A portable bath keeps microscope slides in xylene. This part forms its floor, end walls and hand-holds; separate 1 mm plates close the long sides. Each plate has two notches for the insert in its upper edge, 5 mm deep and 119 mm either side of the middle.

- The bath takes an insert 238.5 mm long and 33.2 mm wide, with room to lift it out.
- Slides stand 3 mm above the inside floor. Their lowest 50 mm must be covered.
- Outside, it drops into a seat 246.2 mm long and 38.6 mm wide, side plates included.
- Two gloved hands carry it by its ends, at 1.3 kg full.
- Above the seat, 17 mm is free beyond each end.
- It must be tight and easy to wipe.
- 200 a year.

One folded strip can provide the floor, both ends and both hand-holds, leaving only the side seams to weld. I cut it by laser from 1 mm 304 stainless, which withstands xylene.

The strip is 36 mm wide; with its side plates it measures 38 mm and has 0.6 mm of play in the seat. Outside length is 245 mm, leaving 1.2 mm. Inside, 243 × 36 mm gives the insert about 2 mm at each end and 1.4 mm at each side.

The walls are 62 mm high. With slides 3 mm above the floor, 50 mm of cover needs 53 mm of liquid, and 8 mm of end wall remains above it. At the notches in the side plates only 3 mm remains: 3 / 119 is a tilt of 1.4°, at which a full bath spills xylene. It can't safely be carried full, and I can't cure that with higher walls. To allow 5° a full bath needs 11 mm at the notches, so walls of 1 + 53 + 11 + 5 = 70 mm; but the machine's gripper lowers its open fingers over the side plates, to 2 mm above the present rim. Until the lead engineer has decided, the bath must be carried with 45 mm of liquid at most, which leaves 11 mm and allows 5°. On the way in that covers only 42 mm of each slide, 8 mm short of the need, so the last 8 mm must be poured in as soon as the bath is in its seat, before the slides dry above the liquid. It is drawn off once the slides are out, before the bath is lifted out. The lead engineer has to choose: accept this pouring and drawing off, with the need missed on the way in, or have the walls raised by 8 mm. For that the gripper could hold only 7 mm of each slide instead of 15 mm, and the light beam that finds the slides, now 7.5 mm above the rim, would have to rise too.

At the rim each end turns outwards by 15 mm and down by 7 mm, so the palm meets a fold; the cut edge faces down. A hand also spans the lip's two side edges, 36 mm apart, so all three must be deburred; the model still has them sharp. Half the load, 6.5 N, at 15 mm gives 98 / 6 = 16 MPa in the lip.

The model, in build123d:

```python
"""Bath shell."""

from functools import cache
from typing import NamedTuple
from build123d import *

RIGHT = (1, 0, 0)
REAR = (0, 1, 0)
FRONT = (0, -1, 0)
UP = (0, 0, 1)


class Run(NamedTuple):
    """From one coordinate to another."""

    lo: float
    hi: float
    mid = property(lambda self: (self.lo + self.hi) / 2)
    size = property(lambda self: self.hi - self.lo)

    def inset(self, by):
        return Run(self.lo + by, self.hi - by)


def about(mid, size):
    return Run(mid - size / 2, mid + size / 2)


def beyond(start, size):
    return Run(*sorted((start, start + size)))


class Span:
    """The room that a piece takes in the machine. Its lowest corner is the piece's origin; it gives the piece's sketch planes."""

    def __init__(self, x, y, z):
        self.x, self.y, self.z = Run(*x), Run(*y), Run(*z)
        self.corner = Vector(self.x.lo, self.y.lo, self.z.lo)
        self.place = Location(self.corner)

    def plane(self, origin, x_dir, z_dir):
        return Plane(Vector(origin) - self.corner, x_dir, z_dir)

    def own(self, *points):
        return [Vector(point) - self.corner for point in points]

    def plan(self, z=None):
        return self.plane((0, 0, self.z.lo if z is None else z), RIGHT, UP)

    def front(self, y=None):
        return self.plane((0, self.y.hi if y is None else y, 0), RIGHT, FRONT)

    def side(self, x=None):
        return self.plane((self.x.lo if x is None else x, 0, 0), REAR, RIGHT)


SKIN = 1.5  # sheet of the covers, bent at an inside radius of one thickness
BAY = Run(77, 190)  # the loading bay between the two covers
LANE = BAY.mid
SLIDE_LONG = 75
SLIDE_T = 1
SLIDE_Y, SLIDE_Z = 184, 349  # middle and underside of a slide on the bed
LONGEST_SLIDE = 76
SLIDE_FRONT = SLIDE_Y - LONGEST_SLIDE / 2  # the end that stood on the rack's floor
SLOTS = 30
GRIP_STROKE, GRIP_ABOVE = 120, 10  # it rises that far above the bed
PIVOT_Y, PIVOT_Z = 256, SLIDE_Z + SLIDE_T / 2
PIVOT_TO_SLIDE = PIVOT_Y - SLIDE_FRONT - SLIDE_LONG
RACK_WALL = 2
RACK_PITCH = 3.8
RACK_CENTRES = 117.8
TAKEN = 4
BATH_Y = PIVOT_Y - RACK_CENTRES / 2 - ((SLOTS - 1) / 2 - TAKEN) * RACK_PITCH
RACK_FLOOR = PIVOT_Z + GRIP_ABOVE - GRIP_STROKE - PIVOT_TO_SLIDE - SLIDE_LONG
THIN = 1  # sheet of bath, adapter, boxes and inner walls
ADAPTER = Span(about(LANE, 33.2), about(BATH_Y, 238.5), beyond(RACK_FLOOR - RACK_WALL - THIN, 77))
BATH = Span(about(LANE, 36), about(BATH_Y, 245), beyond(ADAPTER.z.lo - THIN, 62))
HANDLE_OUT, HANDLE_DOWN = 15, 7  # one at each end of the bath


def outline(*corners, mode=Mode.ADD):
    """A polygon; a third number rounds that corner."""
    with BuildSketch(mode=Mode.PRIVATE) as shape:
        Polygon(*[corner[:2] for corner in corners], align=None)
        for u, v, r in (corner for corner in corners if len(corner) == 3):
            fillet(shape.vertices().sort_by_distance((u, v, 0))[0], r)
    add(shape.sketch, mode=mode)


def bent(span, along, run, points, t=SKIN, r=None):
    """A strip of sheet with square bends. The points lie on one face, and the metal is inside the first bend."""
    run, r = Run(*run), r or t
    plane = {"x": span.side(run.lo), "y": span.front(run.hi), "z": span.plan(run.lo)}[along]
    near = [Vector(point) for point in points]
    legs = [(b - a).normalized() for a, b in zip(near, near[1:])]
    turns = [round(a.cross(b).Z) for a, b in zip(legs, legs[1:])]
    sides = [Vector(-leg.Y, leg.X) * t * turns[0] for leg in legs]
    far = [p + shift for p, shift in zip(near, [sides[0], *(a + b for a, b in zip(sides, sides[1:])), sides[-1]])]

    def face(corners, outer):
        radii = [(), *[(r + t if turn == outer else r,) for turn in turns], ()]
        return [(p.X, p.Y, *radius) for p, radius in zip(corners, radii)]

    with BuildSketch(plane) as section:
        outline(*face(near, turns[0]), *reversed(face(far, -turns[0])))
    extrude(section.sketch, run.size)


@cache
def make_bath_shell():
    s, grips = BATH, BATH.y.inset(-HANDLE_OUT)
    front, rear = ([(grip, s.z.hi - HANDLE_DOWN), (grip, s.z.hi), (wall, s.z.hi), (wall, s.z.lo + THIN)] for grip, wall in zip(grips, s.y.inset(THIN)))
    with BuildPart() as shell:
        bent(s, "x", s.x, front + rear[::-1], THIN)
    return shell.part


result = make_bath_shell()
```
